A robot's connector box is screwed to the rear of its base. This part seals the joint against coolant, to IP67.

Measured from the middle of the joint face, x across and y up, in mm:
- Base face: x ±78, y −103 to 91.5. Its opening spans x ±57, y −88 to 66. A recess of x ±36 continues it up to y = 72.5.
- Box rim: a 5 wall round an outline of ±68 by ±91.5, with 16 chamfers at the top corners. Side flanges reach x = ±78 from y = −87.5 to 73.5.
- Six M4 screws at x = ±73, y = −78, 14 and 66.
- The faces close to 0.4 apart.
- Cables pass through the opening, and the box is taken off for service.
- 5 to 40 °C; 400 a year.

The joint must seal round a large opening and come apart again, so a flat frame cut from NBR sheet suits it. NBR stands oil and coolant. The sheet is 0.5 mm, which the 0.4 mm gap squeezes by a fifth.

The window is 118 mm wide and runs from y = −86.5 to 73.5. It clears the base's opening by 2 mm at each side and the recess by 1 mm at the top. That leaves side bands 19 mm wide, which hold the six 4.5 mm screw holes without separate eyes.

The bottom band is only 5 mm wide, and 3.5 mm of it rests on the base. This is the narrowest part of the seal and the first place to look for a leak.

The top corners are cut straight from flange to top edge. Up to about 6 mm of rubber shows outside the box's stepped corner there, in exchange for a simple outline.

The part in OpenSCAD (millimetres):

```openscad
// Box gasket.

$fn = 96;

GASKET_SHEET = 0.5;
CLEARANCE = 4.5;
PAD_HALF = 78;
WINDOW_HALF = 57;
BELT_WAY_Z = 186;
BOX_Z = 113.5;
BOX_HEIGHT = 183;
BOX_HALF = 68;
BOX_CHAMFER = 16;
eps = 0.01;

BOX_SPOTS = [for (v = [-78, 14, 66], s = [-1, 1]) [s * (PAD_HALF - 5), v]];

top = BOX_HEIGHT / 2;
chamfer = BOX_CHAMFER + PAD_HALF - BOX_HALF;
edge = [
    [-PAD_HALF, -top, 10],
    [PAD_HALF, -top, 10],
    [PAD_HALF, top - chamfer + 8, 4],
    [PAD_HALF - chamfer, top, 8],
    [chamfer - PAD_HALF, top, 8],
    [-PAD_HALF, top - chamfer + 8, 4]
];

function xy(p) = [p[0], p[1]];
function unit(v) = v / norm(v);

// A convex polygon with rounded corners (x, y, radius).
module rounded(corners) {
    n = len(corners);
    hull()
        for (i = [0 : n - 1]) {
            p = xy(corners[i]);
            r = corners[i][2];
            u = unit(xy(corners[(i + n - 1) % n]) - p);
            v = unit(xy(corners[(i + 1) % n]) - p);
            translate(p + (u + v) * r / abs(cross(u, v)))
                circle(r);
        }
}

module oblong(x0, x1, y0, y1, r)
    rounded([[x0, y0, r], [x1, y0, r], [x1, y1, r], [x0, y1, r]]);

// A frame under a cover's rim, with an eye for each screw.
difference() {
    linear_extrude(GASKET_SHEET)
        rounded(edge);

    translate([0, 0, -eps])
        linear_extrude(GASKET_SHEET + 2 * eps) {
            oblong(-WINDOW_HALF - 2, WINDOW_HALF + 2, 5 - top, BELT_WAY_Z + 1 - BOX_Z, 5);
            for (spot = BOX_SPOTS)
                translate(spot)
                    circle(d = CLEARANCE);
        }
}
```
